Please design the front of a desktop dispensing robot's console. It closes the console and carries the operator's controls.

Datum: x from the middle, y to the rear, z up from the bench. The panel stands between two side plates whose inner faces are at x ±323. It meets the frame at y 48, the floor at z 20 and the deck at z 132. The nose may come forward to y −30. Loaded tables pass overhead above z 167 and come forward to y 18.

It must hold:

- four 19 mm push buttons and a 16 mm emergency stop, up to 37 deep from the panel's face
- a mains rocker, cut-out 28.7 × 22
- a nine-pin D socket, opening 20 × 11.5, screws 25 apart
- an M4 earth stud

Mains wiring runs inside near x 265; the pendant's controller is at x −210. Fingers press the buttons and a palm hits the stop. Expect glue and solvent wipes. 300 a year.

The section is the same along the whole 646 mm, so I extrude it in 6063 and only drill and mill the openings. The wall is 3 mm.

The buttons sit on a face sloping at 25°, centred at y 6. That is ahead of the tables' foremost edge at y 18, so a hand reaches them from above and in front. The nose stands at y −20. Below it the face steps back to y 0, where the rocker and the pendant socket sit under the overhang, away from drips.

The rocker is at x 209, on the mains side, and the socket at x −219, in front of its controller. The earth stud goes through the bottom flange.

Three open screw ports run inside the section. Their ends are tapped M4, 10 deep, so the side plates hold the panel without brackets or screws on its face. Holes for round controls have 0.2 mm of play.

The model, in build123d:

```python
"""Front panel."""

import math
from build123d import *

def pm(*sizes):
    """Each size to both sides of the middle."""
    return [side * size for size in sizes for side in (-1, 1)]


def grid(first, second):
    return [(a, b) for a in first for b in second]


def shifted(pattern, a, b=0):
    return [(p + a, q + b) for p, q in pattern]


PITCH = {2.5: 0.45, 3: 0.5, 4: 0.7, 5: 0.8, 6: 1, 8: 1.25}
PLAY = 0.2
PLATE = 2
WIDTH, FOOT_H, DECK_Z = 650, 20, 132
FRAME_Y = 48
OUTER = WIDTH / 2 - PLATE
NOSE_Y, NOSE_LOW, NOSE_HIGH, WAIST_Z, SLOPE, PANEL_WALL = -20, 79, 107, 65, 25, 3
PANEL_LINE = [(0, FOOT_H, 1), (0, WAIST_Z, 11), (NOSE_Y, NOSE_LOW, 11), (NOSE_Y, NOSE_HIGH, 6),
              (NOSE_Y + (DECK_Z - NOSE_HIGH) / math.tan(math.radians(SLOPE)), DECK_Z, 10)]
PANEL_PORTS = {(6.5, 26.5): 45, (-13.5, 92): 0, (42, 125.5): -90}  # screw ports and the way each opens
BUTTON_X, STOP_X, BUTTON_Y = [-125, 112, 162, 262], 212, 6
BUTTON_D = 19
STOP_D = 16
ROCKER_AT = (209, 43.5)
ROCKER_CUT = (28.7, 22)
SOCKET_AT = (-219, 45)
SOCKET_CUT = (20, 11.5)
JACK_PITCH = 25
FRONT_EARTH_AT = (250, 28)
DOWN = (Align.CENTER, Align.CENTER, Align.MAX)
WAY = {"+X": (1, 0, 0), "-X": (-1, 0, 0), "+Y": (0, 1, 0), "-Y": (0, -1, 0), "+Z": (0, 0, 1), "-Z": (0, 0, -1)}


def on(face, level, pattern=((0, 0),)):
    """Places on the face that looks that way, each with its z out of the face."""
    point = {"X": lambda a, b: (level, a, b), "Y": lambda a, b: (a, level, b), "Z": lambda a, b: (a, b, level)}[face[1]]
    return [Plane(point(a, b), (0, 1, 0) if face[1] == "X" else (1, 0, 0), WAY[face]).location for a, b in pattern]


def outline(corners):
    """A face inside corners (x, y), or (x, y, radius) where they are rounded."""
    with BuildSketch() as face:
        turn = sum(a[0] * b[1] - a[1] * b[0] for a, b in zip(corners, corners[1:] + corners[:1]))
        Polygon(*[corner[:2] for corner in (corners if turn > 0 else corners[::-1])], align=None)
        for x, y, radius in (corner for corner in corners if len(corner) == 3):
            fillet(face.vertices().sort_by_distance((x, y, 0))[0], radius)
    return face.sketch


def drilled(places, d, depth):
    with Locations(*places):
        Cylinder(d / 2, depth, align=DOWN, mode=Mode.SUBTRACT)


def tapped_through(places, m, depth):
    drilled(places, m, depth)


def window(places, size, radius, depth):
    with BuildSketch(*[Plane(place) for place in places]) as opening:
        RectangleRounded(*size, radius)
    extrude(opening.sketch, -depth, mode=Mode.SUBTRACT)


def screw_ports(ports, m, d):
    """Adds to a section the open tubes whose ends are tapped; each opens over 60 degrees."""
    core = (m - PITCH[m]) / 2
    for at, angle in ports.items():
        with Locations(at):
            Circle(d / 2)
            Circle(core, mode=Mode.SUBTRACT)
            Rectangle(d, core, rotation=angle, align=(Align.MIN, Align.CENTER), mode=Mode.SUBTRACT)


def on_slope(xs):
    z = NOSE_HIGH + (BUTTON_Y - NOSE_Y) * math.tan(math.radians(SLOPE))
    return [Pos(x, BUTTON_Y, z) * Rot(SLOPE, 0, 0) for x in xs]


def front_panel_section():
    with BuildSketch() as section:
        add(outline(PANEL_LINE + [(2 * FRAME_Y, DECK_Z), (2 * FRAME_Y, FOOT_H)]))
        offset(amount=-PANEL_WALL, kind=Kind.INTERSECTION, mode=Mode.SUBTRACT)
        with Locations((FRAME_Y, 0)):
            Rectangle(2 * FRAME_Y, 2 * DECK_Z, align=Align.MIN, mode=Mode.SUBTRACT)
        with Locations(*PANEL_PORTS):
            Circle(4.3)
        screw_ports(PANEL_PORTS, 4, 8.6)
    return section.sketch


def panel_windows():
    return [(on("-Y", 0, [ROCKER_AT]), ROCKER_CUT, 1.5, PANEL_WALL),  # round corners
            (on("-Y", 0, [SOCKET_AT]), SOCKET_CUT, 3, PANEL_WALL)]


with BuildPart() as panel:
    extrude(Plane.YZ * front_panel_section(), OUTER, both=True)
    drilled(on("+X", OUTER, PANEL_PORTS) + on("-X", -OUTER, PANEL_PORTS), 4, 10)
    drilled(on_slope(BUTTON_X), BUTTON_D + PLAY, PANEL_WALL)
    drilled(on_slope([STOP_X]), STOP_D + PLAY, PANEL_WALL)
    for opening in panel_windows():
        window(*opening)
    tapped_through(on("-Y", 0, shifted(grid(pm(JACK_PITCH / 2), [0]), *SOCKET_AT)), 3, PANEL_WALL)
    drilled(on("-Z", FOOT_H, [FRONT_EARTH_AT]), 4, PANEL_WALL)  # for the earth stud

result = panel.part
```
